This part carries a drone's pusher propeller on its motor shaft, and 60 a year are needed. Measured aft from the motor's mounting face, the 5 mm shaft ends at 23 mm, screw heads reach to 7 mm, and three fixed struts end at 33 mm; their hub surrounds the shaft with a 32.4 mm bore and has a 4 mm key hole on each side at 17 mm. The wooden propeller has a hub 11 mm thick with a 6.1 mm bore, is held by an M6 washer and lock nut 8.6 mm high together, and must clear the struts by at least 5 mm. It turns at 11,000 rpm with up to 0.28 N m and pushes forward with 15 N.

At 11,000 rpm the part must run true, so it is turned from 6061-T6 bar: body and bore first, then the stud.

The body is 14 mm thick and starts 10 mm behind the motor's face, 3 mm clear of the screw heads. The shaft enters 13 mm into a 5.02 mm bore that is 16 mm deep, so it never bottoms. Two M4 set screws, opposite each other and 7 mm from the end, line up with the key holes. They face 0.28 N m / 2.5 mm = 112 N at the shaft's surface. The wall of 4.5 mm holds a 4 mm screw completely, so nothing sticks out.

With 28 mm of body and a 3 mm flange, the propeller's face lies at 41 mm, 8 mm behind the struts. The flange, 20 mm wide, drives the wood by friction. The 6 mm stud is 22 mm long for 19.6 mm of hub, washer and nut; its first 8 mm stay plain to centre the hub.

The model, in CadQuery:

```python
"""Propeller adapter. Its motor end lies on z = 0, 10 mm aft of the motor's mounting face, and z points aft."""

import cadquery as cq

SLIP = 0.02
MOTOR_SHAFT = (5, 23)
ADAPTER_BODY = (14, 28)
ADAPTER_FLANGE = (20, 3)
ADAPTER_STUD = (6, 22)
ADAPTER_BORE = 16
ADAPTER_SCREW = 7
ADAPTER_CHAMFER = 0.7

body, flange, stud = ADAPTER_BODY, ADAPTER_FLANGE, ADAPTER_STUD
adapter = (
    cq.Workplane("XY")
    .circle(body[0] / 2)
    .extrude(body[1])
    .faces(">Z")
    .workplane()
    .circle(flange[0] / 2)
    .extrude(flange[1])
    .faces(">Z")
    .workplane()
    .circle(stud[0] / 2)
    .extrude(stud[1])
    .faces("<Z or >Z")
    .edges()
    .chamfer(ADAPTER_CHAMFER)
)
bore = cq.Workplane("XY").circle((MOTOR_SHAFT[0] + SLIP) / 2).extrude(ADAPTER_BORE)
screw = cq.Workplane("YZ", origin=(0, 0, ADAPTER_SCREW)).circle(2).extrude(body[0], both=True)

result = adapter.cut(bore).cut(screw)
```
